Floor and rear wall of a mains-fed 5 kV supply; they carry everything else. Datum: middle of the floor's front edge, underside; x right, y back, z up.

- Host: M4 at x ±40, y 10/260.
- Floor, M3 standoffs (barrel 5.4): control board (17/67,37/140), (-42/-5/34/67,252); converter (-60.25/-15.75,20.85/116.15).
- Floor, M3 studs: block (-68/6,144/214); pillars (-69/-2,103); earths (2,26/80).
- Rear face y 273, as (x,z): inlet 20x27.5 (-50,77.5), M3 20 above and below; M18 bush, flat 0.6 on top (-20,78); pump earth M5 (-20,53.5); inlet earth M3 (-63,37); Ø10 sockets (-13.7/-32.7,25.9); D-sub 30.8x12.5 (13.7,25.9); fibre ports 20.2x6.2 (55,22.7).
- Front panel: M4 (±58,8) at y 0.
- Cover: inside 153.6 wide, 108.8 high; M3 on top (±58,266), at the sides y 45/227, z 8.
- Switch roller Ø4.8, in a fork 4.4 wide, touches the cover at (33.5,265.6).
- Inlet push 60 N, cover on.
- Dry room air; 300 a year.

At 300 a year I laser-cut one blank of 1.2 mm DC01 and fold it five times: front flange, rear wall, its top flange and two side flanges.

The flanges are 15 mm, enough for the pressed nuts. The top one ties the wall to the cover. The inlet's 60 N, shared by its two screws, then gives about 770 N·mm beside the M18 hole. If only the left half of the wall works, 38 mm of metal there sees 84 MPa, against 140 MPa yield.

Over the side flanges the chassis is 152.9 mm, which leaves 0.35 mm a side for the powder coat and bend scatter. The flanges run from y 18 to 255, with a 2.5 mm relief at each end so that the corners don't tear.

The powder coat insulates, and the inlet's earth reaches the chassis only through the M3 at (-63,37). With powder under its lug, a fault could leave the case live. So before coating I have a 12 mm circle masked on the inside round that hole, round the M5 and round the floor's two earth studs. The widest ring that lands there is 8.5 mm across, which leaves 1.75 mm of bare steel round it; in dry room air that can stay bare.

The D-sub and fibre windows are 36 x 17.5 and 22.5 x 10 mm, wider than the connectors. The Ø10 sockets set how exactly the board must sit: their 10.8 mm holes leave 0.4 mm all round. A notch 8 mm wide in the top flange lets the roller reach the cover.

CAD program (CadQuery, mm):

```python
"""Chassis."""

import cadquery as cq

WIDTH = 156
HEIGHT = 110
SHEET, BEND_R = 1.2, 1
WALL_Y, WALL_W, WALL_H = 273, 151.5, HEIGHT - SHEET
CHASSIS_W = WIDTH - 2 * SHEET - 0.7  # leaves room for four coats of powder and the scatter of the bends
FLANGE, SIDE_FLANGE_Y = 15, (18, 255)
RELIEF_W, RELIEF_L = 2.5, 4.5
SCREW_X, LOWER_Z, TOP_SCREW_Y = 58, 8, 266
SIDE_SCREW_Y, SIDE_SCREW_Z = (45, 227), 8
FLOOR_STUDS = [(2, 26), (2, 80)]  # earth studs; masked from the powder on the inside, 12 across
MOUNTS = [(x, y) for x in (-40, 40) for y in (10, 260)]  # M4 for the host's screws, which reach 5 into the case at most
CLEAR = {3: 3.4, 4: 4.5, 5: 5.5}
CLINCH = {3: (4.2, 6.3, 1.5), 4: (5.4, 7.9, 2)}  # clinch nuts: hole, body, height
STANDOFF_D, STUD_HOLE = 5.4, 3
BUSH_PLAY, BUSH_FLAT = 0.4, 0.6  # holes for threaded bushes, and their flat against turning
INLET_AT = (-50, 77.5)
INLET_CUT = (20, 27.5)
INLET_PITCH = 40
HV_AT = (-20, 78)
HV_THREAD = 18
STUD_AT, EARTH_AT = (HV_AT[0], 53.5), (-63, 37)  # pump and inlet earth; masked likewise
DSUB_X = 13.7
DSUB_WINDOW = (36, 17.5)
DSUB_WINDOW_Z = 23.5
FIBRE_X = 55
FIBRE_WINDOW = (22.5, 10)
FIBRE_WINDOW_Z = 21.5
MONITOR_X = (-13.7, -32.7)
MONITOR_HOLE = 10.8
PORT_H = 6.3  # axis of D-sub and sockets over the board
SWITCH_AT = (20, 94.5)
LEVER_AT = (-11.5, 8.2)
LEVER_L = 25
NOTCH_X, NOTCH = SWITCH_AT[0] + LEVER_AT[0] + LEVER_L, (8, 10.4)  # for the roller, in the top flange
BOARD_T, BOARD_Z = 1.6, 18
BOARD_TOP = BOARD_Z + BOARD_T
BOARD_SCREWS = [(x, y) for x in (17, 67) for y in (37, 140)] + [(x, 252) for x in (-42, -5, 34, 67)]
PSU_AT = (-38, 68.5)
PSU_PITCH = (44.5, 95.3)
PSU_SCREWS = [(PSU_AT[0] + i * PSU_PITCH[0] / 2, PSU_AT[1] + j * PSU_PITCH[1] / 2) for i in (-1, 1) for j in (-1, 1)]
BOX_AT = (-31, 179)
LUG_X = 37
LUG_Y = 35
BOX_STUDS = [(BOX_AT[0] + i * LUG_X, BOX_AT[1] + j * LUG_Y) for i in (-1, 1) for j in (-1, 1)]
PILLAR_STUDS = [(x, 103) for x in (-69, -2)]


def block(width, y, z):
    """A block centred across the case, between two depths and two heights."""
    return cq.Workplane("XY", origin=(0, y[0], z[0])).box(width, y[1] - y[0], z[1] - z[0], centered=(True, False, False))


def flatted(d):
    """A round bush or hole with a flat on top."""
    return cq.Sketch().circle(d / 2).push([(0, d - BUSH_FLAT)]).rect(d, d, mode="s").reset()


def drilled(plane, holes, depth):
    """Round holes, each by its place and size, as a tool to cut with."""
    tool = cq.Workplane(obj=None) if not holes else None
    for at, d in holes:
        pin = plane.pushPoints([at]).circle(d / 2).extrude(depth)
        tool = pin if tool is None else tool.add(pin)
    return tool.combine()


SIDES = (-1, 1)
INLET_SCREWS = [(INLET_AT[0], INLET_AT[1] + side * INLET_PITCH / 2) for side in SIDES]
FLOOR_RELIEFS = [(side * WALL_W / 2, y) for side in SIDES for y in (SIDE_FLANGE_Y[0] - RELIEF_W / 2, SIDE_FLANGE_Y[1] + RELIEF_W / 2)]

# floor, front flange, rear wall and top flange
chassis = (
    block(WALL_W, (0, WALL_Y), (0, WALL_H)).edges("|X").fillet(BEND_R + SHEET)
    .cut(block(WALL_W, (SHEET, WALL_Y - SHEET), (SHEET, WALL_H - SHEET)).edges("|X").fillet(BEND_R))
    .cut(block(WALL_W, (0, WALL_Y - FLANGE), (FLANGE, WALL_H)))
)

# room for the side bends, with a relief at each end
floor = cq.Workplane("XY")
bend_room = (
    floor.pushPoints([(side * WALL_W / 2, sum(SIDE_FLANGE_Y) / 2) for side in SIDES])
    .rect(2 * RELIEF_W, SIDE_FLANGE_Y[1] - SIDE_FLANGE_Y[0])
    .extrude(SHEET)
)
reliefs = floor.pushPoints(FLOOR_RELIEFS).slot2D(2 * RELIEF_L, RELIEF_W).extrude(SHEET)
chassis = chassis.cut(bend_room).cut(reliefs)

# side flanges
sides = (
    block(CHASSIS_W, SIDE_FLANGE_Y, (0, FLANGE)).edges("|Y and <Z").fillet(BEND_R + SHEET)
    .cut(block(CHASSIS_W - 2 * SHEET, SIDE_FLANGE_Y, (SHEET, FLANGE + SHEET)).edges("|Y and <Z").fillet(BEND_R))
)
chassis = chassis.union(sides)

# openings in the rear wall
wall = cq.Workplane("XZ", origin=(0, WALL_Y, 0))
for points, d in [
    ([(x, BOARD_TOP + PORT_H) for x in MONITOR_X], MONITOR_HOLE),
    (INLET_SCREWS, CLINCH[3][0]),
    ([STUD_AT], CLEAR[5]),
    ([EARTH_AT], CLEAR[3]),
]:
    chassis = chassis.cut(wall.pushPoints(points).circle(d / 2).extrude(SHEET))
for at, size in [
    (INLET_AT, INLET_CUT),
    ((DSUB_X, DSUB_WINDOW_Z), DSUB_WINDOW),
    ((FIBRE_X, FIBRE_WINDOW_Z), FIBRE_WINDOW),
]:
    chassis = chassis.cut(wall.pushPoints([at]).rect(*size).extrude(SHEET))
bush = cq.Workplane("XZ", origin=(HV_AT[0], WALL_Y, HV_AT[1])).placeSketch(flatted(HV_THREAD + BUSH_PLAY)).extrude(SHEET)
chassis = chassis.cut(bush)

# holes in the floor
for points, d in [
    (BOARD_SCREWS + PSU_SCREWS, STANDOFF_D),
    (BOX_STUDS + FLOOR_STUDS + PILLAR_STUDS, STUD_HOLE),
    (MOUNTS, CLINCH[4][0]),
]:
    chassis = chassis.cut(floor.pushPoints(points).circle(d / 2).extrude(SHEET))

# notch in the top flange
notch = cq.Workplane("XY", origin=(NOTCH_X, WALL_Y - FLANGE, WALL_H - SHEET)).rect(NOTCH[0], 2 * NOTCH[1]).extrude(SHEET)
chassis = chassis.cut(notch)

# clinch nuts in the top, side and front flanges
top_holes = (
    cq.Workplane("XY", origin=(0, 0, HEIGHT))
    .pushPoints([(side * SCREW_X, TOP_SCREW_Y) for side in SIDES])
    .circle(CLINCH[3][0] / 2)
    .extrude(-3 * SHEET)
)
side_holes = (
    cq.Workplane("YZ")
    .pushPoints([(y, SIDE_SCREW_Z) for y in SIDE_SCREW_Y])
    .circle(CLINCH[3][0] / 2)
    .extrude(WIDTH / 2, both=True)
)
lower_holes = (
    cq.Workplane("XZ")
    .pushPoints([(side * SCREW_X, LOWER_Z) for side in SIDES])
    .circle(CLINCH[4][0] / 2)
    .extrude(-SHEET)
)
chassis = chassis.cut(top_holes).cut(side_holes).cut(lower_holes)

result = chassis
```
